This part closes a plug-in relay and lets the user see in. x and y run from the body's centre, x to the right and y up as one looks at the pins; z is the height from the socket's face. The outside may be 21 x 27. The base, 18.8 x 24.8, has a flange at z 2.1 and barbs at y ±6, 3.6 long, that reach x ±9.9 and catch at z 3.5. Its key, 4.3 wide, comes through the front wall, at y −13.5, up to z 4.5. A cap lies on z 37.8, with 1.1 studs, 1.2 long, at (−9.7, −12.5), (0.9, −12.7), (8.2, −12.7), (−0.1, −9.3), (±9.7, 1) and (±9.7, 11.8). A button, 6.6 wide, slides at x −5.2, y −12.1 to −8.6; its guides end at z 36.5 and must stop after 1.6. Its 2.4 spring bears at (−3.8, −9.85), z 34.4. Its side lugs, 7.2 across, enter at y −11.5 to −10.2, and its plunger, at x −6.6, has a foot that reaches y −8.6. The cap has windows at x 2.6 to 9.2, y −9.7 to −6.4, and at x 4.6 to 9.1, y 6.3 to 10.8. Its door turns on 1.4 pins, 0.7 long, at x −9.15 and −1.25, y −10.3, z 39.6. Inside, the yoke's wings reach x ±8.8 at y −5.2 to 0.4, with their top at z 28.8, and leads pass the coil at x ±8.7, y 4.1 to 5.5. An adapter needs side grooves 15.4 x 2.2 x 0.3 at z 16.2 and 25.2. Pulled by hand; IP40, V-0. Two million a year.

Seeing in calls for a clear plastic, and the barbs for a tough one: PC V0, injection moulded in a polished mould. The walls are about 1 mm, with 0.5° of draft inside.

Four windows, 4 x 3 mm, snap over the base's barbs, which catch by up to 0.4 mm. Windows and adapter grooves lie across the mould's opening, so they need slides. So do the 34 fine grooves across the front, which give fingers a grip.

The cap's studs enter blind holes 1.04 mm wide, slightly tight so that the weld fills them; bosses behind keep the roof closed there. A thick block in one corner holds the button's well. Ledges in it, 1.6 mm below the button's guides, end the stroke, and a small peg centres its spring. Two raised panes in the roof, 0.6 mm high, serve as view windows.

The part in CadQuery (millimetres):

```python
"""Cover, drawn roof down: z counts from the button's tip toward the socket, so the brief's z is 42.8 less z here; x and y are the brief's."""

import math

import cadquery as cq

WIDTH, DEPTH, CORNER, WALL, DRAFT, PLAY = 21, 27, 0.8, 1, 0.5, 0.1
CAP_Z = 2
ROOF_Z = 5
DECK_Z = 36.4
FLANGE_Z = 40.7
SIDES = (-1, 1)
GRIP = 0.06
BODY_X, BODY_Y = WIDTH / 2 - WALL - PLAY, DEPTH / 2 - WALL - PLAY
KEY_W = 4.3
KEY_Z = 38.3
CATCH_Y = 6
CATCH_L = 4
CATCH_H = 3
WING_X = 8.8
HINGE_Z = 14
DOOR_Y = -10.3
DOOR_T = 1.2
DOOR_W = 7.2
DOOR_Z = CAP_Z + DOOR_T
DOOR_PIN = 1.4
DOOR_PIN_L = 0.7
BUTTON_X = -5.2
BUTTON_W = 6.6
TONGUE_Y = (-12.1, -11.5)
TAB_Y = -8.6
TRACK_Y = -11.1
SIDE_LUG = 0.3
SIDE_LUG_Y = (-11, -10.2)
GUIDE_T = 0.6
GUIDE_Z = 6.3
STROKE = 1.6
COILS_X = 1.4
COILS_Y = -9.85
COILS_D = 2.4
SHELF_Z = 8.4
WELL_END = 9.2
RETURN_WIRE = 0.25
RIB_COUNT, RIB_PITCH, RIB_Z, RIB_W = 34, 0.5, 11.4, 17
SLOT_Z, SLOT_H, SLOT_L, SLOT_DEPTH = (17.6, 26.6), 2.2, 15.4, 0.3
EASE, EASE_Y, EASE_Z = 0.1, (3.2, 6.4), 20.5  # the walls are eased where the leads pass the coil
FLAG_WINDOW = (2.6, 9.2), (-9.7, -6.4)
LED_WINDOW = (4.6, 9.1), (6.3, 10.8)
PEGS = [(-9.7, -12.5), (0.9, -12.7), (8.2, -12.7), (-0.1, -9.3), *[(s * 9.7, y) for s in SIDES for y in (1, 11.8)]]
PEG_D, PEG_L = 1.1, 1.2  # studs that are welded into blind holes by ultrasound; 0.06 stouter to fill


def about(middle, size):
    return middle - size / 2, middle + size / 2


def slab(xs, ys, zs, r=0, taper=0):
    """A rectangle with corners r, extruded from the first height to the second."""
    plane = cq.Plane((sum(xs) / 2, sum(ys) / 2, zs[0]), (1, 0, 0), (0, 0, zs[1] - zs[0]))
    block = (
        cq.Workplane(plane)
        .rect(abs(xs[1] - xs[0]), abs(ys[1] - ys[0]))
        .extrude(abs(zs[1] - zs[0]), taper=taper)
    )
    return block.edges("not #Z").fillet(r) if r else block


def rods(centres, d, span):
    """Round pins or holes along Z."""
    return (
        cq.Workplane("XY", origin=(0, 0, span[0]))
        .pushPoints(centres)
        .circle(d / 2)
        .extrude(span[1] - span[0])
    )


def cover_room():
    return (
        slab(about(0, WIDTH - 2 * WALL), about(0, DEPTH - 2 * WALL), (FLANGE_Z, ROOF_Z + WALL), taper=DRAFT)
        .cut(slab((-WIDTH, BUTTON_X + BUTTON_W / 2 + 1.4), (-DEPTH, TAB_Y + 1.6), (ROOF_Z, WELL_END), taper=DRAFT))  # block round the button's well
        .edges()
        .filter(lambda e: e.Center().z < FLANGE_Z - WALL)
        .fillet(WALL / 2)
        .union(slab(about(0, WIDTH - 2 * (WALL - EASE)), EASE_Y, (FLANGE_Z, EASE_Z), WALL / 2, DRAFT))
        .cut(rods(PEGS, PEG_D + 0.8, (ROOF_Z, ROOF_Z + PEG_L + 0.7)))  # bosses behind the studs' holes
    )


def button_well():
    """The room that the button, its plunger and their springs take in the cover's roof."""
    back, guide, end = TAB_Y + PLAY, BUTTON_W / 2 - GUIDE_T - PLAY, WELL_END + WALL / 2
    spread = (end - ROOF_Z) * math.tan(math.radians(DRAFT))  # the well widens towards the roof's outside
    well = slab(
        about(BUTTON_X, BUTTON_W + 0.3 + 2 * spread),
        (TONGUE_Y[0] - PLAY - spread, back + spread),
        (ROOF_Z, end),
        taper=DRAFT,
    )
    well = well.union(
        slab(about(BUTTON_X, BUTTON_W + 2 * (SIDE_LUG + PLAY)), (TONGUE_Y[1] - PLAY, SIDE_LUG_Y[1] + PLAY), (ROOF_Z, end), taper=DRAFT)
    )  # the side lugs' way in
    well = well.cut(slab((BUTTON_X + 0.5, BUTTON_X + guide), (TRACK_Y + PLAY, 0), (SHELF_Z, end)))
    for s in SIDES:  # ledges that end the button's stroke
        well = well.cut(
            slab((BUTTON_X + s * guide, BUTTON_X + s * BUTTON_W), (SIDE_LUG_Y[1] + 2 * PLAY, 0), (GUIDE_Z + STROKE, end))
        )
    return well.cut(rods([(BUTTON_X + COILS_X, COILS_Y)], COILS_D - 2 * RETURN_WIRE - 0.3, (SHELF_Z, SHELF_Z - 1)))


front, ceiling = -DEPTH / 2, ROOF_Z + WALL
cover = (
    slab(about(0, WIDTH), about(0, DEPTH), (ROOF_Z, FLANGE_Z), CORNER)
    .cut(cover_room())
    .union(slab(about(BUTTON_X - COILS_X, COILS_D), (TAB_Y + PLAY, TAB_Y + PLAY + WALL), (WELL_END, WELL_END + 1)))  # guides the plunger's foot
    .cut(button_well())
    .cut(rods(PEGS, PEG_D - GRIP, (ROOF_Z, ROOF_Z + PEG_L + PLAY)))
)
for window in (FLAG_WINDOW, LED_WINDOW):  # panes that stand in the cap's windows
    cover = cover.union(slab(*[(a + PLAY, b - PLAY) for a, b in window], (ROOF_Z, ROOF_Z - 0.6), 0.3))
for s in SIDES:
    x = BUTTON_X + s * (DOOR_W + DOOR_PIN_L + PLAY) / 2  # posts under the door's pins
    cover = cover.union(
        slab(about(x, DOOR_PIN_L - PLAY), about(DOOR_Y, DOOR_PIN - PLAY), (ROOF_Z, DOOR_Z + DOOR_PIN / 2 + 0.05))
    )
    for y in (-3.6, -1.2):  # ribs that steady the yoke
        cover = cover.union(
            slab((s * (WING_X - 0.5), s * (BODY_X + 0.5)), about(y, WALL), (ceiling, HINGE_Z - 0.2), taper=DRAFT)
        )
    for z in SLOT_Z:  # slots for a rail or panel adapter
        cover = cover.cut(slab(about(s * WIDTH / 2, 2 * SLOT_DEPTH), about(0, SLOT_L), about(z, SLOT_H)))
    for y in (-CATCH_Y, CATCH_Y):
        cover = cover.cut(slab((s * BODY_X, s * WIDTH), about(y, CATCH_L), (DECK_Z, DECK_Z + CATCH_H)))
cover = cover.cut(slab(about(0, KEY_W + 2 * PLAY), (front, -BODY_Y), (KEY_Z - PLAY, FLANGE_Z)))
cover = cover.cut(slab(about(0, KEY_W + 2 * PLAY), (front, front + 0.2), (KEY_Z - 2.6, KEY_Z)))
grip_ribs = (
    cq.Workplane("YZ")
    .pushPoints([(front, RIB_Z + k * RIB_PITCH) for k in range(RIB_COUNT)])
    .polygon(4, 0.2 * math.sqrt(2))
    .extrude(RIB_W / 2, both=True)
)
cover = cover.cut(grip_ribs)

result = cover
```
